A robot's trowel beam is a channel folded from 4 mm stainless 304 sheet, open below. It hangs on two guide rods and, between them, a lifting sleeve. This part reinforces the channel's top, from inside, at each of the three.

Requirements, measured from the rod or sleeve axis:
- The sheet has a 23 mm hole there.
- At the rods it holds a bonded rubber bush, 22 mm outside, which is pressed in.
- At the middle a 21.7 mm sleeve slides through it.
- The channel's inner walls are 60 mm ahead and 62 mm behind; its end is 69 mm to the side.
- If the comb jams, the wheels at their peak torque push up to 3,200 N per rod at floor level, 86 mm below the sheet: 275 N m.
- Wet adhesive and rinsing water.
- 180 a year, all three places alike.

The rod's moment decides the thickness. Beside a 22 mm bore, a 70 mm wide strip keeps 48 mm of metal, and each side of the hole takes half of the 275 N m. In the 4 mm sheet alone that is 138,000/(48 × 4²/6) ≈ 1,080 MPa, about five times the yield of 304. An 8 mm pad would bring it down to about 270 MPa, which is still above the yield of about 210 MPa. The pad is therefore 10 mm thick, for about 170 MPa. The bushes and the sleeve have to be 2 mm longer than for an 8 mm pad. That is asked of their designer: bushes 14 mm long outside and 16 mm inside, and a sleeve of 30 mm with its flange.

The pad is 70 × 100 mm, longer in the direction of the push, and leaves 10 mm or more to the channel's walls for welding. Its corners are rounded to 6 mm. It is laser-cut from the same stainless steel as the beam, so it welds and weathers alike.

The bore is reamed after welding, because the heat would pull a finished one out of round. The program shows it finished; the laser cuts it at 21.5 mm, to leave metal for the reamer. One size, 22 mm, grips the bush and gives the sleeve 0.3 mm of play.

CAD program (build123d, mm):

```python
"""Beam pad. Welded into the beam under each rod, whose moment the sheet alone would not bear."""

from build123d import *

def both(value):
    return (-value, value)


def polygon(points, mode=Mode.ADD):
    """Sketch feature: a polygon; a third value rounds that corner."""
    face = Face(Wire.make_polygon([p[:2] for p in points]))
    for p in points:
        if len(p) > 2 and p[2]:
            face = face.fillet_2d(p[2], [min(face.vertices(), key=lambda v: (Vector(v) - Vector(*p[:2])).length)])
    add(face if face.normal_at().Z > 0 else -face, mode=mode)


def rectangle(u0, u1, v0, v1, radius=0, mode=Mode.ADD):
    polygon([(u0, v0, radius), (u1, v0, radius), (u1, v1, radius), (u0, v1, radius)], mode)


def circles(d, points, mode=Mode.SUBTRACT):
    with Locations(*points):
        Circle(d / 2, mode=mode)


PAD_T = 10
PAD_HOLE = 22

with BuildPart() as pad:
    with BuildSketch():
        rectangle(*both(35), *both(50), 6)
        circles(PAD_HOLE, [(0, 0)])
    extrude(amount=PAD_T)

result = pad.part
```
